- Seals a terminal box to the flat roof of a motor, to IP54. Datum: the centre of the box's base, x across and y along.
- Base: 63.1 x 97.1, corners rounded by about 6.
- Metal washers set the gap at 0.8: four, 9 across, at (±20, ±33) and one, 8 across, at (19, -12).
- Leads pass through two slots in base and roof: 16 x 10 at (4, 38), long side across; 6 x 20 at (-11, 33), long side along. Their edges are sharp metal.
- The base has 6 mm hollows at (±26, ±43), which lead up to the lid's screw holes and must be closed.
- Up to about 100 °C, with splashes and dust outside.
- Needed: 2,500 a year.

The gap is fixed by the washers, so the gasket has only to fill it. Closed-cell EPDM foam, 1.2 mm thick, is squeezed by a third to 0.8 mm; it seals on a painted casting with little force and stands 120 °C. A steel-rule die cuts it, the cheapest tool for a flat shape at this number.

The outline is 63 x 97 mm, so it ends at the edge of the base. Holes of 9.2 mm let the five washers touch metal on both sides.

Round the lead slots the foam stands 1 mm inside the metal, which pads only the two edges that it lies between. The base's upper edge, 2.5 mm above the foam, and the roof's lower edge, at least 5 mm below it, stay bare and can cut the insulation where the leads bend. The gasket cannot cure that: all edges of the slots in base and roof must be rounded to 0.5 mm before the leads go in. The narrowest land, between a washer and the long slot, is 2.4 mm; it lies inside the sealed area. The corner hollows stay covered, with 2.5 mm of foam outside them.

The part in CadQuery (millimetres):

```python
"""Foot gasket."""

import cadquery as cq

BOX_L = 98
BOX_W = 64
BOX_CORNER = 6
GASKET_T = 1.2
FOOT_SCREW_PITCH = (40, 66)
OPENINGS = (((4, 38), 16, 10, 0), ((-11, 33), 20, 6, 90))  # place, length, width and turn of the phase leads' and the brake cable's
OPENING_LIP = 1  # the gasket pads the metal edges next to it, not those on the far sides of base and roof
EARTH_XY = (19, -12)
WASHER_D = 9


def corners(across, along):
    return [(x * across / 2, y * along / 2) for x, y in ((1, 1), (-1, 1), (-1, -1), (1, -1))]


def openings(height, lip=0):
    """The ways of the leads through the box's floor, its gasket and the roof."""
    slots = cq.Workplane("XY")
    for place, length, width, turn in OPENINGS:
        slots = slots.union(
            cq.Workplane("XY")
            .pushPoints([place])
            .slot2D(length - 2 * lip, width - 2 * lip, turn)
            .extrude(height)
        )
    return slots


FOOT_SCREWS = corners(*FOOT_SCREW_PITCH)


def box_outline(inset, height):
    return (
        cq.Workplane("XY")
        .rect(BOX_W - 2 * inset, BOX_L - 2 * inset)
        .extrude(height)
        .edges("|Z")
        .fillet(BOX_CORNER - inset)
    )


washers = (
    cq.Workplane("XY")
    .pushPoints([*FOOT_SCREWS, EARTH_XY])
    .circle(WASHER_D / 2 + 0.1)
    .extrude(GASKET_T)
)

gasket = box_outline(0.5, GASKET_T).cut(openings(GASKET_T, OPENING_LIP)).cut(washers)

result = gasket
```
